Two laser scanners on a mobile robot look out through a slot between two horizontal decks. Four rails hold the decks apart; this one lies across the front or the rear.

Requirements, from the robot's centre with x across and y along:
- Deck faces 31.75 mm apart.
- M8 studs pass through both decks at x = ±185, y = 244.1. Each draws two hexagon standoffs, 19.05 mm across flats, against the decks from above and below.
- The rails meet at the corners of a 470 × 520 rectangle, each keeping 0.5 mm back from the corner. The corners must look closed.
- Scanner axes at (262, 290) and the opposite corner: stay inside x = ±262 and y = 290 to keep their 270° view.
- Load: about 670 N downward on the rail, from the weight above and a 240 N push high on the robot.
- Wiped with disinfectant. 40 a year.

Square tube of 31.75 mm sets the deck spacing by its own size, so the rail needs only saw cuts and two holes. It is 6061-T6 with a 3.175 mm wall, painted grey because it shows in the slot.

Its length is 469 mm at the outer face, 0.5 mm short of each corner. The ends are mitred at 45°, so each closes against the neighbouring rail and no open end faces outward.

Two 9 mm holes, 370 mm apart, go through both walls for the M8 studs. The load hardly matters: 670 N over two side walls of 3.175 × 400 mm or more is under 0.3 MPa. The studs' clamp matters more, as the standoffs press on a wall that is hollow beneath, between side walls 28.6 mm apart at their middles. At 5 N m a stud pulls about 3.1 kN (torque / 0.2 d). Half of that on a lever of 9.5 mm bends a 45 mm strip of the wall, of which the hole leaves 36 mm, to about 245 MPa without the deck's help; 6061-T6 yields at 240 MPa. The deck, 3.04 mm thick, bends with the wall and takes almost half, which leaves about 130 MPa in the wall. The usual 25 N m for M8 gives five times the force and can dent the tube, so the standoffs are tightened to 5 N m, with thread lock on the studs. The outer face lies at y = 260, 30 mm inside the scanner's axis.

The part in CadQuery (millimetres):

```python
"""End rail, drawn as the rear one. The origin is the middle of the tube, at y = -244.1 on the robot, and the outer face looks to -y.

The front rail is the same part, turned by 180 degrees about z.
"""

import cadquery as cq

CLEAR = {3: 3.4, 4: 4.5, 5: 5.5, 6: 6.6, 8: 9}  # clearance holes, ISO 273
SEAM = 1
RAIL, RAIL_WALL, CORE = 31.75, 3.175, (470, 520)
END_STACK_X = 185

length = CORE[0] - SEAM
pitch = 2 * END_STACK_X

mitred = [(-length / 2, -RAIL / 2), (length / 2, -RAIL / 2), (length / 2 - RAIL, RAIL / 2), (RAIL - length / 2, RAIL / 2)]

rail = (
    cq.Workplane("YZ")
    .rect(RAIL, RAIL)
    .rect(RAIL - 2 * RAIL_WALL, RAIL - 2 * RAIL_WALL)
    .extrude(length / 2, both=True)
    .intersect(cq.Workplane("XY").polyline(mitred).close().extrude(RAIL, both=True))
    .copyWorkplane(cq.Workplane("XY", origin=(0, 0, RAIL / 2)))
    .pushPoints([(s * pitch / 2, 0) for s in (-1, 1)])
    .hole(CLEAR[8])
)

result = rail
```
